- Job: carries a servo motor on its machine and holds the front bearing and oil seal. Datum: mounting face and axis.
- Machine: 80 mm square face, pilot 70 h7 × 3 mm, four M5 on a 90 mm circle. Nothing else may stand above the face.
- Frame behind: 80 mm square with a flute along each corner for the M5 heads, its walls 26 mm from the axis; end face 9.5 mm back, bore 76 mm, O-ring 73 × 1.5; M4 threads at (21.5, 36) and quarter turns, seen from the machine, for cap screws with 7 × 4 mm heads.
- Bearing 20 × 42 × 12: front face 6.5 mm back. A plate with four M3 screws, on the diagonals at 25 mm radius, clamps it from behind.
- Oil seal 20 × 32 × 7: from 2.5 mm ahead to 4.5 mm back, fitted from the front.
- A shaft circlip, 27 mm over its lugs, turns between seal and bearing.
- Loads: 580 N radial and 200 N axial at the bearing, 7.1 N m torque; about 110 °C.
- 20,000 a year.

Ribs, pockets and notches all draw along the axis, so this is a die casting in A380, parted at the mounting face. Pilot, spigot, seal seat and bearing seat are then turned.

The plate is 8 mm thick with a 1.5 mm step behind it. The M4 heads sink into edge notches 5 mm deep, 1 mm below the face. A 49 mm boss holds the bearing. It ends 0.15 mm short of the bearing's rear face, so the plate clamps the ring and not the boss. The shoulder is relieved to 36 mm, so it touches the outer ring only.

Eight ribs of 2.4 mm tie boss to spigot, and the M3 bosses sit on the diagonal ones. Smaller pockets round the seal and in the lobes without screws avoid thick lumps of metal. A 29 mm bore clears the circlip. The spigot is 75.97 mm, with a groove that squeezes the O-ring by 0.3 mm.

The part in build123d (millimetres):

```python
"""Front flange."""

import math
from build123d import *

SIZE = 80
FLUTE = 26  # from the axis to the wall of a corner flute
FLUTE_R = 8
LOBE_R = 4
CAST_DRAFT = 1
CORE_DRAFT = 2
LEAD_IN = 0.4
ROOT_R = 0.8
CLEARANCE = {3: 3.4, 4: 4.5}
PITCH = {2.5: 0.45, 3: 0.5, 4: 0.7, 5: 0.8}
FLANGE_T = 8
FLANGE_R = 4.5
FLANGE_STEP = 1.5
STEP_INSET = 0.2
PILOT_D = 70
PILOT_H = 3
BOLT_CIRCLE = 90
BOLT_HOLE = 6
TIE_AT = (21.5, 36)  # an M4 housing screw; the other three follow as a pinwheel
NOTCH_W = 8
NOTCH_DEPTH = 5
SEAL_OD = 32
SEAL_W = 7
SEAL_SEAT = -4.5
WEB_BORE = 29
FRONT_BEARING = (20, 42, 12)  # 6004: bore, outside, width
FRONT_BEARING_AT = -6.5
FRONT_RELIEF = (36, 0.5)  # the shoulder touches the outer ring only
FRONT_BOSS_D = 49
BEARING_PROUD = 0.15  # of its boss, so that the retainer clamps the narrowest ring too
FRONT_BOSS_END = FRONT_BEARING_AT - FRONT_BEARING[2] + BEARING_PROUD
FLANGE_FLOOR = -2
RETAINER_SCREW_R = 25  # four M3, on the diagonal ribs
RETAINER_BOSS = 7
RETAINER_THREAD = (8, 10)  # tapped and drilled
SEAL_POCKET = (7.2, 2.4)
SEAL_POCKET_R = 18.7
SEAL_POCKETS = 12
LOBE_POCKET = 4.5
LOBE_POCKET_AT = (21.5, 35.5)
RIB_T = 2.4
RIB_COUNT = 8
SPIGOT_D = 75.97
SPIGOT_BORE = 69.5
SPIGOT_L = 4.5
O_GROOVE_D = 73.6
O_GROOVE_W = 2
O_GROOVE_AT = 1.2  # from the shoulder
FRAME_FRONT = -FLANGE_T - FLANGE_STEP
TOP = (Align.CENTER, Align.CENTER, Align.MAX)


def polar(r, angle):
    return r * math.cos(math.radians(angle)), r * math.sin(math.radians(angle))


def pattern(point, count=4, start=0):
    """A point and its turned copies about the axis."""
    r, angle = math.hypot(*point), math.degrees(math.atan2(point[1], point[0]))
    return [polar(r, angle + start + 360 * k / count) for k in range(count)]


def slope(angle):
    return math.tan(math.radians(angle))


def body_outline(inset=0):
    """The square with its four corner flutes."""
    half, flute = SIZE / 2 - inset, FLUTE - inset
    with BuildSketch() as outline:
        Rectangle(2 * half, 2 * flute)
        Rectangle(2 * flute, 2 * half)
        corners = outline.vertices()
        fillet([v for v in corners if abs(abs(v.X) - abs(v.Y)) < 1], FLUTE_R + inset)
        fillet([v for v in outline.vertices() if abs(abs(v.X) + abs(v.Y) - half - flute) < 0.01], LOBE_R - inset)
    return outline.sketch


def drafted_outlines(start, end, draft, inset=0):
    """Two sections of that outline to loft; it narrows from start to end."""
    return [Pos(0, 0, start) * body_outline(inset), Pos(0, 0, end) * body_outline(inset + abs(end - start) * slope(draft))]


def section(points):
    """A half section (radius, height) to revolve about z."""
    with BuildSketch(Plane.XZ) as half:
        with BuildLine():
            Polyline(*points, close=True)
        make_face()
    return half.sketch


def tapped(d, thread, drilled):
    """Half section of a blind tapped hole that goes down from z = 0."""
    core = (d - PITCH[d]) / 2
    return section([(0, 0), (d / 2, 0), (d / 2, -thread), (core, -thread), (core, -drilled), (0, -drilled - core * slope(20))])


def spigot_profile(shoulder):
    """The outside of a spigot with its O-ring groove, from its shoulder down to its end."""
    r, groove, end = SPIGOT_D / 2, shoulder - O_GROOVE_AT, shoulder - SPIGOT_L
    return [(r, shoulder), (r, groove), (O_GROOVE_D / 2, groove), (O_GROOVE_D / 2, groove - O_GROOVE_W), (r, groove - O_GROOVE_W),
            (r, end + LEAD_IN), (r - LEAD_IN, end)]


RETAINER_SCREWS = pattern((RETAINER_SCREW_R, 0), start=45)


def flange_notches():
    """The four edge notches that take the heads of the housing screws."""
    with BuildPart() as notches:
        with BuildSketch(Plane.XY.offset(1)):
            with PolarLocations(0, 4):
                with Locations((TIE_AT[0], TIE_AT[1] + NOTCH_W / 2)):
                    SlotCenterToCenter(NOTCH_W, NOTCH_W + 0.2, rotation=90)
        extrude(amount=-NOTCH_DEPTH - 1, taper=CORE_DRAFT)
    return notches.part


def flange_pockets():
    """Core out the lobes that have no screw, and the ring round the oil seal"""
    with BuildPart() as pockets:
        with BuildSketch(Plane.XY.offset(FRAME_FRONT - 1)):
            with Locations(*pattern((-LOBE_POCKET_AT[0], LOBE_POCKET_AT[1]))):
                Circle(LOBE_POCKET / 2)
        extrude(amount=FLANGE_FLOOR - FRAME_FRONT + 1, taper=CORE_DRAFT)
        with BuildSketch(Plane.XY.offset(FRONT_BEARING_AT - 0.5)):
            with PolarLocations(SEAL_POCKET_R, SEAL_POCKETS):
                SlotOverall(*SEAL_POCKET, rotation=90)
        extrude(amount=SEAL_W, taper=CORE_DRAFT)
    return pockets.part


def rib_pockets():
    """Two pockets between the flange's ribs, one on either side of a boss for the retainer's screw"""
    rim, end = SPIGOT_BORE / 2, FRAME_FRONT - SPIGOT_L
    grown = (end - FRONT_BOSS_END) * slope(CORE_DRAFT)
    with BuildPart() as pockets:
        with BuildSketch(Plane.XY.offset(end)) as sector:
            Polygon((0, 0), (SIZE, 0), polar(SIZE, 360 / RIB_COUNT), align=None)
            Circle(rim, mode=Mode.INTERSECT)
            Circle(FRONT_BOSS_D / 2 + grown, mode=Mode.SUBTRACT)
            with PolarLocations(rim / 2, RIB_COUNT):
                Rectangle(rim + 2, RIB_T, mode=Mode.SUBTRACT)
            with Locations((RETAINER_SCREW_R, 0)):
                Circle(RETAINER_BOSS / 2 + grown, mode=Mode.SUBTRACT)
            fillet(sector.vertices(), 1.5)
        extrude(amount=FLANGE_FLOOR - end, taper=CORE_DRAFT)
        fillet(pockets.faces().sort_by(Axis.Z)[-1].edges(), ROOT_R)
        mirror(about=Plane.XZ)
    return pockets.part


def flange_casting():
    """The flange before its bores and holes are cut.

    Pilot, spigot and O-ring groove already have their turned size; the real casting has stock there, and a cored bore that opens the seal pockets.
    """
    boss, end, pockets = FRONT_BOSS_D / 2, FRAME_FRONT - SPIGOT_L, rib_pockets()
    grown = (end - FRONT_BOSS_END) * slope(CORE_DRAFT)
    with BuildPart() as flange:
        with BuildSketch():
            RectangleRounded(SIZE, SIZE, FLANGE_R)
        extrude(amount=-FLANGE_T, taper=CAST_DRAFT)
        loft(drafted_outlines(-FLANGE_T, FRAME_FRONT, CAST_DRAFT, STEP_INSET), ruled=True)
        revolve(section([(0, PILOT_H), (PILOT_D / 2 - LEAD_IN, PILOT_H), (PILOT_D / 2, PILOT_H - LEAD_IN), (PILOT_D / 2, 0),
                         *spigot_profile(FRAME_FRONT), (boss + grown, end), (boss, FRONT_BOSS_END), (0, FRONT_BOSS_END)]), Axis.Z)
        with Locations(*[(x, y, end) for x, y in RETAINER_SCREWS]):
            Cone(RETAINER_BOSS / 2, RETAINER_BOSS / 2 + grown, end - FRONT_BOSS_END, align=TOP)
        with PolarLocations(0, len(RETAINER_SCREWS), 45):
            add(pockets, mode=Mode.SUBTRACT)
        add(flange_notches(), mode=Mode.SUBTRACT)
        add(flange_pockets(), mode=Mode.SUBTRACT)
    return flange.part


seal, web, seat, (relief, recess) = SEAL_OD / 2, WEB_BORE / 2, FRONT_BEARING[1] / 2, FRONT_RELIEF
retainer_hole = revolve(tapped(3, *RETAINER_THREAD), Axis.Z)
with BuildPart() as flange:
    add(flange_casting())
    # Oil seal seat, bearing seat and the retainer's threads
    revolve(section([(0, PILOT_H), (seal + LEAD_IN / 2, PILOT_H), (seal, PILOT_H - LEAD_IN), (seal, SEAL_SEAT), (web, SEAL_SEAT),
                     (web, FRONT_BEARING_AT + recess), (relief / 2, FRONT_BEARING_AT + recess), (relief / 2, FRONT_BEARING_AT),
                     (seat, FRONT_BEARING_AT), (seat, FRONT_BOSS_END + LEAD_IN), (seat + LEAD_IN, FRONT_BOSS_END), (0, FRONT_BOSS_END)]),
            Axis.Z, mode=Mode.SUBTRACT)
    with Locations(*[Location((x, y, FRONT_BOSS_END), (180, 0, 0)) for x, y in RETAINER_SCREWS]):
        add(retainer_hole, mode=Mode.SUBTRACT)
    with PolarLocations(BOLT_CIRCLE / 2, 4, 45):
        Hole(BOLT_HOLE / 2)
    with Locations(*pattern(TIE_AT)):
        Hole(CLEARANCE[4] / 2)

result = flange.part
```
